This gear drives a toy's leg axle through a ratchet, and must slip when a child forces a leg. Sizes in mm; z runs along the axle from the toy's middle plane.

- Driving pinion: acetal, 9 teeth, module 0.5, 20 degrees, shift 0.4, axis 12.5 away, from z -7.6 to -2. Reduction 41:9.
- Above z -2 the same shaft carries a wheel of 7.8 radius.
- Ratchet: acetal, 14.8 diameter, back at z -6.9. It has 18 radial teeth with 45 degree flanks, facing +z, 0.3 above and 0.4 below their pitch plane at z -5.3, from radius 5.2 to 7.3. Its sleeve runs on to z 0, and tapers on the way from 5.8 to 5.68.
- Spring: 7.6 outside, 0.8 wire, pushes toward -z with 12 N at z -1.8.
- Torque: 58 mN m at motor stall; slip expected near 125.
- Greased. 100,000 a year.

The gear has to drive, slide and ratchet, so all three functions go into one nylon moulding. Nylon suits the acetal on both sides of it.

Its 41 teeth are 3.5 mm wide and stay within the pinion's length. At slip they carry 125/10.25 = 12 N.

A pocket of 15.8 mm diameter in the back swallows the ratchet's rim and teeth, so they add no length. Eighteen matching face teeth stand on its floor. About 1.5 mm of rim remains outside the pocket, under the gear teeth.

When the clutch slips, the gear climbs 0.6 mm against the spring. Its front face is at z -3.4, so 0.8 mm still separates it from the neighbouring wheel. The pinion is longer than the gear and stays in mesh.

An 8 mm hub seats the spring and lengthens the bore, which slides on the ratchet's sleeve. The gates sit on the back of the rim, which faces nothing.

The model, in CadQuery:

```python
"""Output gear. It rides on the ratchet's sleeve, and lifts against the spring when the clutch slips."""

from math import acos, cos, degrees, pi, radians, sin, tan
import cadquery as cq

DRAFT = 1.0
RIB_DRAFT = 0.6
LEAD = 0.3  # lead-in chamfers
PLAY = 0.12  # the least clearance between two mouldings that slide together
MODULE, PRESSURE, SHIFT, BACKLASH = 0.5, 20, 0.4, 0.12
OUTPUT_TEETH = 41
OUTPUT_HUB_END, OUTPUT_FACE, OUTPUT_BACK, OUTPUT_HUB = -1.8, -3.4, -6.9, 8
GEAR_DISH = 0.4
CLUTCH_TEETH = 18
CLUTCH_IN = 5.2
CLUTCH_POCKET = 7.9
CLUTCH_PITCH_Z = -5.3
CLUTCH_LIFT = 0.6
CLUTCH_CLEAR = 0.1
CLUTCH_ROOT = CLUTCH_LIFT / 2 + CLUTCH_CLEAR  # from the teeth's pitch plane to the face that they stand on
SLEEVE_D = 5.8


def polar(radius, angle):
    return radius * cos(radians(angle)), radius * sin(radians(angle))


def slope(angle):
    return tan(radians(angle))


def post(d, base, tip, draft=DRAFT):
    return cq.Workplane("XY", origin=(0, 0, base)).circle(d / 2).extrude(tip - base, taper=draft)


def turned(profile):
    """A (radius, z) profile revolved about Z."""
    return cq.Workplane("XZ").polyline(profile).close().revolve(360, (0, 0, 0), (0, 1, 0))


def bore(d, mouth, floor, draft=0):
    """A hole with a lead-in at its mouth; with draft, d is its size at the floor."""
    way = 1 if floor > mouth else -1
    r = d / 2 + abs(floor - mouth) * slope(draft)
    return turned([(0, mouth), (r + LEAD, mouth), (r, mouth + way * LEAD), (d / 2, floor), (0, floor)])


def tooth_half_angle(teeth, shift, r):
    """Half the angle, in degrees, that an involute tooth takes up at radius r."""
    pitch = MODULE * teeth / 2
    base = pitch * cos(radians(PRESSURE))
    there = acos(base / max(r, base))
    thickness = MODULE * (pi / 2 + 2 * shift * slope(PRESSURE)) - BACKLASH / 2
    return degrees(thickness / 2 / pitch + slope(PRESSURE) - radians(PRESSURE) - tan(there) + there)


def gear_radii(teeth, shift, addendum=1):
    """Root and tip radius."""
    line = MODULE * (teeth / 2 + shift)
    return line - 1.25 * MODULE, line + MODULE * addendum


def spur(teeth, shift, z0, z1, addendum=1):
    """Involute teeth from z0 to z1, the first one on +X; the roots are fully rounded below the base circle."""
    root, tip = gear_radii(teeth, shift, addendum)
    start = MODULE * teeth / 2 * cos(radians(PRESSURE))
    middle = (start + tip) / 2

    def at(r, side, n):
        return polar(r, n * 360 / teeth + side * tooth_half_angle(teeth, shift, r))

    profile = cq.Workplane("XY", origin=(0, 0, z0)).moveTo(*at(start, -1, 0))
    for k in range(teeth):
        profile = (
            profile.threePointArc(at(middle, -1, k), at(tip, -1, k))
            .lineTo(*at(tip, 1, k))
            .threePointArc(at(middle, 1, k), at(start, 1, k))
            .threePointArc(at(root, 0, k + 0.5), at(start, -1, k + 1))
        )
    return profile.close().extrude(z1 - z0)


def dish(hub, rim, face, deep):
    """A recess in the side of a wheel, between hub and rim. Here it thins the web over the pocket to 1.1."""
    return turned([(hub, face), (rim, face), (rim - 0.2, face - deep), (hub + 0.2, face - deep)])


OUTPUT_DISH = (OUTPUT_HUB / 2 + 0.2, CLUTCH_POCKET - 0.4)


def clutch_tooth(way, outer):
    """A radial face tooth with 45 degree flanks, which points that way along Z."""

    def section(r):
        half = r * slope(90 / CLUTCH_TEETH) - 0.01
        corners = ((-1, -CLUTCH_ROOT), (-1, CLUTCH_LIFT / 2), (1, CLUTCH_LIFT / 2), (1, -CLUTCH_ROOT))
        return [(side * (half - up), CLUTCH_PITCH_Z + way * up) for side, up in corners]

    return (
        cq.Workplane("YZ", origin=(CLUTCH_IN, 0, 0))
        .polyline(section(CLUTCH_IN))
        .close()
        .workplane(offset=outer - CLUTCH_IN)
        .polyline(section(outer))
        .close()
        .loft(ruled=True)
    )


tooth, floor = clutch_tooth(-1, CLUTCH_POCKET + 0.1), CLUTCH_PITCH_Z + CLUTCH_ROOT
gear = (
    spur(OUTPUT_TEETH, -SHIFT, OUTPUT_BACK, OUTPUT_FACE)
    .cut(dish(*OUTPUT_DISH, OUTPUT_FACE, GEAR_DISH))
    .cut(post(2 * CLUTCH_POCKET, OUTPUT_BACK, floor))
    .union(post(OUTPUT_HUB, OUTPUT_FACE, OUTPUT_HUB_END))
)
for k in range(CLUTCH_TEETH):
    gear = gear.union(tooth.rotate((0, 0, 0), (0, 0, 1), (k + 0.5) * 360 / CLUTCH_TEETH))
gear = gear.cut(bore(SLEEVE_D + PLAY / 2, floor, OUTPUT_HUB_END, RIB_DRAFT))

result = gear
```
